A floor robot drives over its dock's low base and must find current there: 19 V, 0.6 A, through two of these contacts.

Datum: the centre of the 2.9 mm screw that holds the contact, z = 0 at the base's top face, x toward the arriving robot.
- The contact's root lies in a groove 8.4 mm wide and 0.6 mm deep, from x = -11.5 to 20.5. The dock's tower clamps it flat from above, up to x = 10.
- A 6 mm hole in the tower's floor, centred at x = -8, leads the wire down to the contact's root.
- The robot's charging pad stops with its centre at about x = 71 and its face at z = 4.6. It is 16 mm long and 24 mm wide.
- The belly round the pad is at z = 5, and arrives from the +x side.
- A window 9.5 mm wide, from x = 74 to 81, lets the contact dip into the base.

At least 0.5 N is needed for a sure contact, but the pair must not lift the nose, which carries about 5 N. Dusty indoor air, several dockings a day. 100,000 a year.

The contact is spring and conductor in one, so I stamp it from phosphor bronze and nickel-plate it. It needs no coil spring or plunger that dust could jam.

It is a strip 8 mm wide and 0.6 mm thick, with a 3.3 mm screw hole 11 mm from its end. Beyond the flat root, a run of 59.5 mm rises by 4.8 degrees to a crest at x = 70.5. That is its shape when the belly holds it down at z = 5; free, it stands 3 mm higher.

The spring is 60.5 mm long from the clamp. With I = 8 x 0.6³ / 12 = 0.144 mm4, 3 mm gives 3 x 110,000 x 0.144 x 3 / 60.5³ = 0.64 N. The pad sits 0.4 mm lower and makes it 0.73 N. Two contacts lift with 1.5 N, well under the nose's 5 N. The stress at the clamp is 0.73 x 60.5 / 0.48 = 92 MPa, low for this bronze.

The last 8 mm slopes down at 35 degrees, so that the arriving belly slides over it and presses the contact down.

The last 7 mm are narrowed to 6.5 mm, so that the tip finds its window. The groove's 0.4 mm of play over 26.5 mm lets the strip lie 0.9 degrees askew, which moves the tip 1.2 mm sideways. At the full 8 mm the window would leave only 0.75 mm, and the tip could land on the base and prop up the nose. At 6.5 mm it leaves 1.5 mm on either side. The narrowing ends 1 mm short of the bend, so the crest keeps its full width.

The model, in CadQuery:

```python
"""Dock contact, drawn as the belly holds it down; free, its crest stands 3 mm higher.

The origin is the root's end, on the underside: x = -11, z = -0.6 from the brief's datum.
"""

import math

import cadquery as cq

CLEAR = 3.3
LEAF_W, LEAF_T, LEAF_R, LEAF_RUNS, LEAF_BENDS = 8, 0.6, 2, (22, 59.5, 8), (4.8, -39.8)
TIP_L, TIP_W = 7, 6.5  # the narrowed end, which dips into the base's window


def bent_strip(runs, bends, radius, width, thickness):
    """A strip from the origin along x, its underside on z = 0; a positive bend turns it up."""
    # each step is a chord along the underside and the angle it turns through
    steps = [(runs[0], 0)]
    for run, bend in zip(runs[1:], bends):
        under_radius = radius + (thickness if bend > 0 else 0)
        steps += [(2 * under_radius * math.sin(math.radians(abs(bend) / 2)), bend), (run, 0)]

    x, z, heading = 0, 0, 0
    lower, upper = [(0, 0)], [(0, thickness)]
    for chord, bend in steps:
        direction = math.radians(heading + bend / 2)
        x += chord * math.cos(direction)
        z += chord * math.sin(direction)
        heading += bend
        a = math.radians(heading)
        lower.append((x, z))
        upper.append((x - thickness * math.sin(a), z + thickness * math.cos(a)))

    profile = cq.Workplane("XZ").moveTo(*upper[0])
    for edge in (lower, upper[::-1]):
        profile = profile.lineTo(*edge[0]).lineTo(*edge[1])
        for arc_end, line_end in zip(edge[2::2], edge[3::2]):
            profile = profile.tangentArcPoint(arc_end, relative=False).lineTo(*line_end)
    return profile.close().extrude(width / 2, both=True)


LEAF_HOLE = 11

leaf = bent_strip(LEAF_RUNS, LEAF_BENDS, LEAF_R, LEAF_W, LEAF_T)
end = leaf.faces(">X").val().Center()
leaf = leaf.cut(cq.Workplane("XY").center(LEAF_HOLE, 0).circle(CLEAR / 2).extrude(1, both=True))

# narrowed on both sides, so that the tip finds its window even when the strip lies askew in its groove
notch = (
    cq.Workplane("XY")
    .box(2 * TIP_L, LEAF_W - TIP_W, 4)
    .rotate((0, 0, 0), (0, 1, 0), -sum(LEAF_BENDS))
)
for side in (1, -1):
    leaf = leaf.cut(notch.translate((end.x, side * LEAF_W / 2, end.z)))

result = leaf
```
